A mobile robot looks all round with five stereo cameras, housed round the foot of its arm. Datum: the arm's vertical axis, x forward; heights from the tops of the posts.
- The arm's turning joint, 84.6 mm across, passes through the middle.
- Four posts, 20 mm square with M5 threads in their tops, stand at (62, ±22) and (-70, ±20).
- Each camera is an upright board, 56 mm wide, 25.9 high and 1.6 thick, with two lenses 32 mm apart. Lens fronts lie 22.5 mm ahead of the board's back. Boards go in from above.
- Clear windows, 1.5 mm thick, protect the lenses and can be replaced.
- A flat 3 mm lid closes the top.
- A processor box hangs below, on the side 72° to the right of forward, by two screws 86 mm apart, on a line 66 mm from the axis. The camera leads go down into it.
- Dust and leaves; three a year.

Five cameras share the circle at 72° each, so the housing is a pentagon with 122 mm sides, one window to a side. A 92 mm hole leaves 3.7 mm round the turning joint.

Each board drops into a slot between two pillars, 0.2 mm clear on each face and at each end, and stands in a groove 0.3 mm deep in the floor. The lid, 0.4 mm above it, then keeps it in without screws. The boards' backs lie 58 mm from the axis, which puts the lenses 2 mm behind the windows.

That makes each slot 2 mm by 56.4 mm, which sintering needs. A 1.6 mm board may come 1.76 mm thick, and a slot 0.2 mm too narrow. With 0.1 mm on each face, a 1.8 mm slot, the board would jam by up to 0.16 mm; the 2 mm slot still leaves it 0.04 mm.

The floor is 4 mm thick, to take countersunk M5 screws into the posts; the outer walls are 3 mm. Each window lies in a 1.5 mm recess, flush outside, round a 72 x 17 mm opening, and four small screws hold it. Five corner posts take the lid's screws. Two 6 mm holes lead the cables down.

Slots, bosses and recesses on five sides would need a mould with many slides, so it is sintered in PA12.

The model, in build123d:

```python
"""Camera ring."""

import math
from collections import namedtuple
from functools import cache
from build123d import *

X, Y, Z = Vector(1, 0, 0), Vector(0, 1, 0), Vector(0, 0, 1)
SIDES = (-1, 1)  # right, left
ON_FLOOR = (Align.CENTER, Align.CENTER, Align.MIN)
CLEAR = {2: 2.4, 2.5: 2.9, 3: 3.4, 4: 4.5, 5: 5.5, 6: 6.6, 8: 9}
PILOT = 2.3  # for ST2.9 screws in nylon
SHELF_FRONT = -70
RING_R = 104
RING_HEIGHT = 33
RING_FLOOR = 4
RING_LID = 3
RING_HOLE = 92
RING_APOTHEM = RING_R * math.cos(math.pi / 5)
RING_POSTS_FRONT, RING_POSTS_REAR = (62, 22), (SHELF_FRONT, 20)
BASELINE, CAMERA_R, CAMERA_Z = 32, 58, 17
RING_WINDOW, RING_OPENING, WINDOW_SCREW_SPACING = 92, (72, 17), (83, 15)
FPGA_BOX = (24, 98, 54)
FPGA_FACE = -72
BOARD = 1.6
GLAZING = 1.5
Bore = namedtuple("Bore", "at along d depth tap thread sink well point fine", defaults=(0, 0, 0, None, False, 0))


def polar(r, angle, z=0.0):
    return Vector(r * math.cos(math.radians(angle)), r * math.sin(math.radians(angle)), z)


def circle_of(d, count, z, first=45):
    return [polar(d / 2, first + k * 360 / count, z) for k in range(count)]


def corners(size, z=0.0):
    return [Vector(x * size[0] / 2, y * size[1] / 2, z) for x in SIDES for y in SIDES]


def facing(at, z_dir, x_dir=None):
    return Plane(origin=Vector(at), x_dir=x_dir, z_dir=z_dir).location


def point(frame, *at):
    return (frame * Pos(Vector(*at))).position


def toward(frame, *way):
    return (point(frame, *way) - frame.position).normalized()


def plain(at, along, d, depth, well=None):
    return Bore(Vector(at), Vector(along), d, depth, well=well)


def sunk(at, along, m, depth, well=None):
    """Countersunk for ISO 10642."""
    return Bore(Vector(at), Vector(along), CLEAR[m], depth, sink=2.24 * m, well=well)


def carried(holes, frame):
    return [h._replace(at=point(frame, h.at), along=toward(frame, h.along)) for h in holes]


def drill(holes):
    """Cuts these holes into the piece that is being built."""
    tools = []
    for h in holes:
        r, mouth = h.d / 2, (h.sink or h.tap or h.d) / 2
        outline = [(0, -h.well[1]), (h.well[0] / 2, -h.well[1]), (h.well[0] / 2, 0)] if h.well else [(0, 0)]
        outline += [(mouth, 0)] if outline[-1] != (mouth, 0) else []
        outline += [(r, mouth - r)] if h.sink else [(mouth, h.thread)] if h.tap else []
        if not h.tap or h.depth > h.thread:
            outline += [(r, h.thread)] * bool(h.tap) + [(r, h.depth)]
        outline += [(0, h.depth + 0.6 * r * h.point)]
        tools.append(facing(h.at, h.along) * Solid.revolve(Face(Wire.make_polygon([(x, 0, z) for x, z in outline])), 360, Axis.Z))
    add(tools, mode=Mode.SUBTRACT)


def block(x, y, z, mode=Mode.ADD):
    """A box between the limits of each axis."""
    add(Solid.make_box(abs(x[1] - x[0]), abs(y[1] - y[0]), abs(z[1] - z[0]), Plane(origin=(min(x), min(y), min(z)))), mode=mode)


def boss(at, along, d, length, mode=Mode.ADD):
    add(Solid.make_cylinder(d / 2, length, Plane(origin=Vector(at), z_dir=Vector(along))), mode=mode)


def mirrored(*spots):
    return [(x, side * y) for x, y in spots for side in SIDES]


RING_FACES = [Rot(0, 0, 72 * k) for k in range(5)]
FPGA = Rot(0, 0, FPGA_FACE) * Pos(RING_APOTHEM + 1 - FPGA_BOX[0] / 2, 0, 0)
STEREO_SINK = 0.3  # each camera board stands in a groove of the ring's floor, so that the lid clears it
STEREO_PLAY = 0.2  # on each face and at each end of a camera board: it may come 1.76 thick, and its sintered slot 0.2 too narrow
RING_POST_SCREWS = [sunk((x, y, RING_FLOOR - STEREO_SINK), -Z, 5, RING_FLOOR - STEREO_SINK, well=(11.4, 30)) for x, y in mirrored(RING_POSTS_FRONT, RING_POSTS_REAR)]
RING_LID_SCREWS = [plain(p, -Z, 3.2, RING_LID) for p in circle_of(2 * RING_R - 24, 5, RING_HEIGHT, 36)]
FPGA_SCREWS = [plain((-7, y * 43, RING_FLOOR), -Z, 3.2, RING_FLOOR) for y in SIDES]
WINDOW_SCREWS = [plain(p, -Z, 3.2, GLAZING) for p in corners(WINDOW_SCREW_SPACING, GLAZING)]
RING_WINDOWS = [face * facing((RING_APOTHEM - GLAZING, 0, CAMERA_Z), X, Y) for face in RING_FACES]
WINDOW_HEIGHT = 2 * (RING_HEIGHT - RING_LID - CAMERA_Z)
STEREO_BOARD = BASELINE + 24


def pentagon(wall, z):
    with BuildSketch(Plane.XY.offset(z)) as outline:
        RegularPolygon(RING_APOTHEM - wall, 5, major_radius=False, rotation=36)
        fillet(outline.vertices(), 6 - wall)
        Circle(RING_HOLE / 2 + wall * 0.8, mode=Mode.SUBTRACT)
    return outline.sketch


@cache
def make_camera_ring():
    top = RING_HEIGHT - RING_LID
    with BuildPart() as ring:
        extrude(pentagon(0, 0), top)
        extrude(pentagon(3, RING_FLOOR), top, mode=Mode.SUBTRACT)
        for h in RING_LID_SCREWS:
            boss(h.at - Z * RING_LID, -Z, 7, top - 1)
        with Locations(*RING_FACES):
            block((CAMERA_R - 2.5, CAMERA_R + 4), (STEREO_BOARD / 2 - 2, STEREO_BOARD / 2 + 2.5), (1, top))
            block((CAMERA_R - 2.5, CAMERA_R + 4), (2 - STEREO_BOARD / 2, -STEREO_BOARD / 2 - 2.5), (1, top))
            block((CAMERA_R - STEREO_PLAY, CAMERA_R + BOARD + STEREO_PLAY), (-STEREO_BOARD / 2 - STEREO_PLAY, STEREO_BOARD / 2 + STEREO_PLAY),
                  (RING_FLOOR - STEREO_SINK, top), Mode.SUBTRACT)
        window_screws = [h for frame in RING_WINDOWS for h in carried(WINDOW_SCREWS, frame)]
        for h in window_screws:
            boss(h.at + h.along * GLAZING, h.along, 7, 10)
        with Locations(*RING_WINDOWS):
            Box(RING_WINDOW, WINDOW_HEIGHT, GLAZING, align=ON_FLOOR, mode=Mode.SUBTRACT)
            Box(*RING_OPENING, 6, mode=Mode.SUBTRACT)
        drill(RING_POST_SCREWS + [h._replace(d=PILOT, depth=10.3) for h in window_screws] + [h._replace(d=PILOT, depth=11) for h in RING_LID_SCREWS]
              + carried(FPGA_SCREWS + [plain((-4, y * 34, 0), Z, 6, RING_FLOOR) for y in SIDES], FPGA))
    return ring.part


result = make_camera_ring()
```
